Inside the padded seat of a kneeling support there must be something stiff that carries 1,200 N to two side tubes. Datum is the front screw line, with depth measured from it toward the calf. Four M6 screws enter from the sides, through metal seats whose faces are 135 mm apart, each sunk 1.2 mm deep in a 12.2 mm socket. The rear pair is 100 mm behind the front pair and 0.8 mm deeper. Each clamps with 4.2 kN and reaches 12.5 mm in. The sitting surface is 18 mm above the datum and wants about 20 mm of padding over its middle; the calf's hollow begins 32 mm below. The padding is 120 mm wide and is foamed in place. Each rear seat has a 3.4 mm blind keying hole, 3.2 mm deep from the socket's rim and 9.2 mm from its screw, toward the calf but leaning 10 degrees to the front pair. 6,000 a year.

The padding can't fit above the screw line, so the core has to hang below it. It is moulded in PA6-GF30 as one piece.

- **Beams:** two hollow beams, 19 mm wide, run from screw to screw. Their ends are cranked over 26 mm, so the middle drops to 5 mm below the datum. Spread evenly, the load bends each by 600 × 135 / 8 = 10 N·m, and by twice that if it all sits over one beam.
- **Deck:** 2.2 mm thick with two ribs, 6 mm below the datum, which leaves 24 mm for padding. Twelve 14 mm holes let the foam key through. The foot ends at 23 mm, clear of the calf's hollow.
- **Screws:** brass inserts are moulded into 17 mm bosses. Their flanges meet the metal seats, so the nylon bears no clamp and can't creep loose.
- **Keying:** a 3 mm peg on a rib beside each rear boss. The rib stops short of the seat, so it carries nothing.

The beams and the pockets between the ribs open toward the calf, for a simple draw; a slide on each side forms the bosses and pegs.

The model, in build123d:

```python
"""Seat core. The origin is the middle of the front screw line; x runs to the rear pair and z down toward the calf, so the part is drawn upside down."""

import functools
import math
from build123d import *

SPAN = 160  # between the tubes' centres
TUBE_D = 20
TUBE_LEGS = (465, 131, 165, 150)  # corner to corner: runner, lower post, upper post, seat rail
TUBE_BENDS = (85, 31, 76)
TUBE_BEND_R = 50
END_TO_HOLE = 20
KNEE_PITCH = 120  # between each tube's other two screws, which don't hold the seat
SEAT_PITCH = 100
SCREW_D = 6
SADDLE_WEB = 2.5
PEG_D, PEG_L, PEG_PLAY, PEG_OFFSET = 3, 3, 0.4, 9.2  # on the rear bosses: it turns the metal seat to suit the tube's bend, and keeps off the front pair's kind, which suits a straight tube
PEG_RIB_D = 4.4
SOCKET_Y = (SPAN - TUBE_D) / 2 - SADDLE_WEB  # where the clamped faces lie
BAR_D = 12
INSERT_L, INSERT_FLANGE_T = 13, 1.3  # moulded in; the flange takes the screw's clamp, so that the nylon bears none of it
INSERT_HEX, INSERT_GROOVE_D, INSERT_GROOVE_W = 9, 7.5, 2  # the nylon grips the hexagon against turning and fills two grooves against pulling
FINE_DRAFT = 0.5
PIN_DRAFT = 4
CORE_W, CORE_DECK, CORE_FOOT, CORE_WALL = 106, 6, 23, 2.2  # the deck is slung below the screws, under 24 of foam
CORE_RIBS, CORE_RIB_T, CORE_RIB_PITCH, CORE_KEY_PITCH, CORE_KEY_HOLE = 2, 1.6, 28, 22, 14
BEAM_W, BEAM_TOP, BEAM_CRANK = 19, 5, 26  # two hollow, round-topped beams, whose ends are cranked up to the bosses
CORE_BOSS_D, CORE_BORE_DEEP = 17, 14  # the mould's pin, which carries the insert, leaves room past the screw's tip
CORE_BOSS_Y = SOCKET_Y - INSERT_FLANGE_T
PEG_RIB_H = CORE_BOSS_Y - CORE_W / 2 - PEG_PLAY  # short of the metal seat, so that it bears no load


def sin(degrees):
    return math.sin(math.radians(degrees))


def cos(degrees):
    return math.cos(math.radians(degrees))


def tan(degrees):
    return math.tan(math.radians(degrees))


TUBE_SETBACKS = [0, *(TUBE_BEND_R * tan(angle / 2) for angle in TUBE_BENDS), 0]
TUBE_STRAIGHTS = [leg - TUBE_SETBACKS[k] - TUBE_SETBACKS[k + 1] for k, leg in enumerate(TUBE_LEGS)]
TUBE_CORNERS = [Vector(0, 0, END_TO_HOLE)]
for k, leg in enumerate(TUBE_LEGS):
    TUBE_CORNERS.append(TUBE_CORNERS[-1] - Vector(sin(sum(TUBE_BENDS[:k])), 0, cos(sum(TUBE_BENDS[:k]))) * leg)
RAIL_END = Pos(TUBE_CORNERS[-1]) * Rot(0, sum(TUBE_BENDS) - 180, 0)
SEAT = RAIL_END * Pos(0, 0, -END_TO_HOLE) * Rot(0, 90, 0)
SEAT_BEND = TUBE_STRAIGHTS[-1] - END_TO_HOLE  # the rear screw stands just past the start of the tube's last bend
SEAT_TURN = math.degrees(math.asin((SEAT_PITCH - SEAT_BEND) / TUBE_BEND_R))
SEAT_SCREWS = [Pos(0, 0, 0), Pos(SEAT_PITCH, 0, TUBE_BEND_R * (1 - cos(SEAT_TURN)))]
PIVOT, BAR = Pos(0, 0, 0), Pos(0, 0, -KNEE_PITCH)
SCREWED = [PIVOT, BAR, *(SEAT * screw * Rot(0, -90 - turn, 0) for screw, turn in zip(SEAT_SCREWS, (0, SEAT_TURN)))]  # z along the tube
OUTER, INNER = -1, 1  # the sides, along y


def outward(side, y):
    """A place y from the middle on that side, with its z pointing away from the leg."""
    return Pos(0, side * y, 0) * Rot(-side * 90, 0, 0)


INSERTS = [screw * outward(side, SOCKET_Y) for side in (OUTER, INNER) for screw in SEAT_SCREWS]  # on the seat
PEGS = [SEAT.inverse() * SCREWED[-1] * outward(side, CORE_W / 2) * Pos(PEG_OFFSET, 0, 0) for side in (OUTER, INNER)]  # on the seat, toward the bend's centre


def core_beam(screw, inset=0):
    """The seat core's beam from boss to boss at that screw, set in by inset."""
    end_top, middle = screw.position.Z - BEAM_W / 2, CORE_W / 2 - BEAM_CRANK
    with BuildPart() as beam:
        for y, top in ((-CORE_W / 2, end_top), (-middle, BEAM_TOP), (middle, BEAM_TOP), (CORE_W / 2, end_top)):
            with BuildSketch(Plane.XZ.offset(y)) as section:
                with Locations((screw.position.X, CORE_FOOT + CORE_WALL)):
                    Trapezoid(BEAM_W - 2 * inset, CORE_FOOT + CORE_WALL - top - inset, 90 - FINE_DRAFT, rotation=180, align=(Align.CENTER, Align.MIN))
                fillet(section.vertices().group_by(Axis.Y)[0], BEAM_W / 2 - inset - 1)
        loft(ruled=True)
    return beam.part


@functools.cache
def make_seat_core():
    foot = Plane((SEAT_PITCH / 2, 0, CORE_FOOT), x_dir=(1, 0, 0), z_dir=(0, 0, -1))
    with BuildPart() as within_rim:
        with BuildSketch(foot):
            Rectangle(2 * SEAT_PITCH, CORE_W - 2 * CORE_WALL)
        extrude(amount=2 * CORE_FOOT, taper=FINE_DRAFT)
    with BuildPart() as core:
        with BuildSketch(foot):
            Rectangle(SEAT_PITCH, CORE_W)
        extrude(amount=CORE_FOOT - CORE_DECK)
        add([core_beam(screw) for screw in SEAT_SCREWS])
        split(bisect_by=foot, keep=Keep.TOP)
        add([core_beam(screw, CORE_WALL) & within_rim.part for screw in SEAT_SCREWS], mode=Mode.SUBTRACT)
        with BuildSketch(foot):  # pockets between the ribs
            Rectangle(SEAT_PITCH - BEAM_W, CORE_W - 2 * CORE_WALL)
            with GridLocations(CORE_RIB_PITCH, 0, CORE_RIBS, 1):
                Rectangle(CORE_RIB_T, CORE_W, mode=Mode.SUBTRACT)
        extrude(amount=CORE_FOOT - CORE_DECK - CORE_WALL, taper=FINE_DRAFT, mode=Mode.SUBTRACT)
        with Locations(foot), GridLocations(CORE_RIB_PITCH, CORE_KEY_PITCH, CORE_RIBS + 1, 4):  # the foam keys through the deck
            Cylinder(CORE_KEY_HOLE / 2, 2 * CORE_FOOT, mode=Mode.SUBTRACT)
        with BuildSketch(*(Plane(screw * outward(side, CORE_W / 2)) for side in (OUTER, INNER) for screw in SEAT_SCREWS)):
            Circle(CORE_BOSS_D / 2)
        extrude(amount=CORE_BOSS_Y - CORE_W / 2, taper=FINE_DRAFT)
        with BuildSketch(*(Plane(peg) for peg in PEGS)):
            Circle(PEG_RIB_D / 2)
        extrude(amount=PEG_RIB_H, taper=FINE_DRAFT)
        with BuildSketch(*(Plane(peg).offset(PEG_RIB_H) for peg in PEGS)):
            Circle(PEG_D / 2)
        extrude(amount=PEG_L + PEG_PLAY, taper=PIN_DRAFT)
        with Locations(*INSERTS):
            add(make_insert(), mode=Mode.SUBTRACT)
            Hole(SCREW_D / 2, CORE_BORE_DEEP)
    return core.part


def make_insert():
    """About its flange's face."""
    body = INSERT_L - INSERT_FLANGE_T
    with BuildPart() as insert:
        with BuildSketch():
            RegularPolygon(INSERT_HEX / 2, 6, major_radius=False)
        extrude(amount=-INSERT_L)
        Cylinder(BAR_D / 2, INSERT_FLANGE_T, align=(Align.CENTER, Align.CENTER, Align.MAX))
        with BuildSketch(Plane.XZ):
            with Locations(*((INSERT_GROOVE_D / 2, -INSERT_FLANGE_T - body * k / 3) for k in (1, 2))):
                Rectangle(INSERT_HEX, INSERT_GROOVE_W, align=(Align.MIN, Align.CENTER))
        revolve(axis=Axis.Z, mode=Mode.SUBTRACT)
        Hole(SCREW_D / 2)
    return insert.part


result = make_seat_core()
```
